Design the lid over a flat motor's spinning rotor; it also carries the rotor's angle sensor. Heights are from the drive case's rim, outward.

- Case: a 74.34 mm spigot centres the lid. Six M2.5 screws come up through the rim on a 79 mm circle, the first 30° from the lead direction. They also clamp the case to the carrier plate under it, and the lid holds their only threads.
- Rotor: 73 mm across, top at 13.0 mm. A magnet on its axis reaches 15.5 mm.
- Sensor board: 0.8 mm thick, its chip 1.2 mm deep on the underside. The chip must stand 0.8 mm over the magnet. Two M2.5 screws hold the board, 23.5 mm along the lead direction and 8.7 mm to either side.
- Motor leads: a tab 8 mm wide leaves between 0.7 and 4.0 mm.

The outer cover leaves 85 mm across at the rim. The lid carries no drive torque. The room is dry. 4,000 a year.

What matters here is that the sensor sits true to the rotor's axis. Turning sets it square and at its height: the 74.4 mm bore that fits the spigot and the board's seat belong to one round piece of 6061-T6. It does not centre the chip: the play of the two screws in the board's 2.7 mm holes lets it lie up to 0.3 mm off the axis. So a jig on the lid's round wall must hold the board in place while they are tightened.

The bore clears the rotor by 0.7 mm a side, and the end wall clears its top by 0.6 mm. The wall round the rotor is 1 mm thick and the end wall 1.2 mm, as they carry little. The middle is raised to 17.5 mm, which puts the chip 0.8 mm over the magnet; it looks through a 13 mm hole.

Under the board's two screws a ring is left 2.7 mm thick for their threads. The 84 mm flange is 4 mm thick and tapped for the six case screws, so no nuts are needed. That is 1.6 times the screws' diameter, enough in this alloy for the full clamp force that holds the drive on its plate. A notch 8.6 mm wide and 4.5 mm high lets the lead tab out. Threads and notch are cut on the mill.

The part in FreeCAD (millimetres):

```python
"""Drive lid; z runs outward with the case's rim at z = 20.5, and x is the lead direction."""

import math
import FreeCAD as App
import Part
from FreeCAD import Vector


def polar(r, angle):
    return r * math.cos(math.radians(angle)), r * math.sin(math.radians(angle))


def circle_of(r, count, first=0):
    return [polar(r, first + k * 360 / count) for k in range(count)]


LEAD = -0.3
CHASSIS_W = 19.5
CASE_R = 42
CASE_RIM_W = CHASSIS_W + 1
CASE_SCREWS = circle_of(39.5, 6, 30)
LID_BORE, LID_FLANGE_W, LID_W = 74.4, 24.5, (34.1, 35.3, 38)  # the lid holds the encoder's chip 0.8 over the magnet
LEAD_NOTCH = (8.6, 4.5)
ENCODER_SCREWS = [(23.5, 8.7), (23.5, -8.7)]


def outline(corners):
    """A flat face through corners (x, z) or (x, z, radius); a negative radius is a chamfer."""
    points = []
    for k, (x, z, *radius) in enumerate(corners):
        corner = Vector(x, 0, z)
        if not radius:
            points.append(corner)
            continue
        for side in (corners[k - 1], corners[(k + 1) % len(corners)]):
            along = Vector(side[0], 0, side[1]) - corner
            along.normalize()
            points.append(corner + along * abs(radius[0]))
    return Part.Face(Part.makePolygon(points + points[:1]))


def turned(profile):
    """A solid of revolution about Z through (radius, z)."""
    return outline(profile).revolve(Vector(0, 0, 0), Vector(0, 0, 1), 360)


LID_R, LID_HOLE_D, LID_RECESS_W = LID_BORE / 2 + 1, 13, LID_W[2] - 1
LID = [(LID_BORE / 2, CASE_RIM_W, -0.2), (CASE_R, CASE_RIM_W, -0.8), (CASE_R, LID_FLANGE_W, LEAD), (LID_R, LID_FLANGE_W), (LID_R, LID_W[1], -0.5), (28.8, LID_W[1]), (27.8, LID_W[2]),
       (LID_HOLE_D / 2, LID_W[2]), (LID_HOLE_D / 2, LID_RECESS_W), (22, LID_RECESS_W), (23, LID_W[1]), (27, LID_W[1]), (28, LID_W[0]), (LID_BORE / 2, LID_W[0])]

part = turned(LID)
for x, y in CASE_SCREWS:
    part = part.cut(Part.makeCylinder(2.5 / 2, LID_FLANGE_W - CASE_RIM_W, Vector(x, y, CASE_RIM_W)))
for x, y in ENCODER_SCREWS:
    part = part.cut(Part.makeCylinder(2.5 / 2, LID_W[2] - LID_W[0], Vector(x, y, LID_W[0])))
part = part.cut(Part.makeBox(45 - 30, LEAD_NOTCH[0], LEAD_NOTCH[1], Vector(30, -LEAD_NOTCH[0] / 2, CASE_RIM_W)))

result = part
Part.show(result)
```
